In front of the two work tables of a glue dispensing machine lies a shallow painted steel trough where operators put down parts and rest their wrists, and its floor needs a smooth dark lining that can be wiped with soapy water. The trough is 980 mm wide between its side walls and 239 mm from the cabinet's front face to its rear edge, with a stone bed 6 mm behind that edge and ledges 40 mm above the floor on both sides. The floor carries the lining everywhere, the room may warm by 20 K, and 100 are needed a year.

The steel floor carries the load, so the lining only has to be flat, smooth and dark. I cut it from 5 mm black acrylic by laser, which leaves clean but square edges. Wrists rest on the upper front edge, which would be sharp straight from the laser, so a router then rounds the upper edge by 1 mm, all round in one pass. The plate is 974 x 239 mm with 2 mm corner radii, and its front edge covers the trough's steel edge, flush with the cabinet's face.

Acrylic grows about 58 millionths per kelvin more than steel. Over 974 mm and 20 K that is 1.1 mm, and the 3 mm gap at each side takes it. Foam tape holds the plate and lets it move, so it needs no screw holes for glue to collect in. The weak point is solvent: acetone attacks acrylic, so wet epoxy has to be wiped off with a mild cleaner.

CAD program (CadQuery, mm):

```python
"""Trough plate. x = 0 is the trough's middle, y = 0 lies 230 behind the cabinet's front face, and z = 0 is the plate's underside."""

import cadquery as cq

APRON = 230
WELL_X = 490
BED_FRONT = 15
BED_GAP = 6

result = (
    cq.Workplane("XY", origin=(0, -APRON, 0))
    .box(2 * (WELL_X - 3), APRON + BED_FRONT - BED_GAP, 5, centered=(True, False, False))
    .edges("|Z")
    .fillet(2)
    .faces(">Z")
    .edges()
    .fillet(1)  # the upper edge, all round: wrists rest on its front
)
```
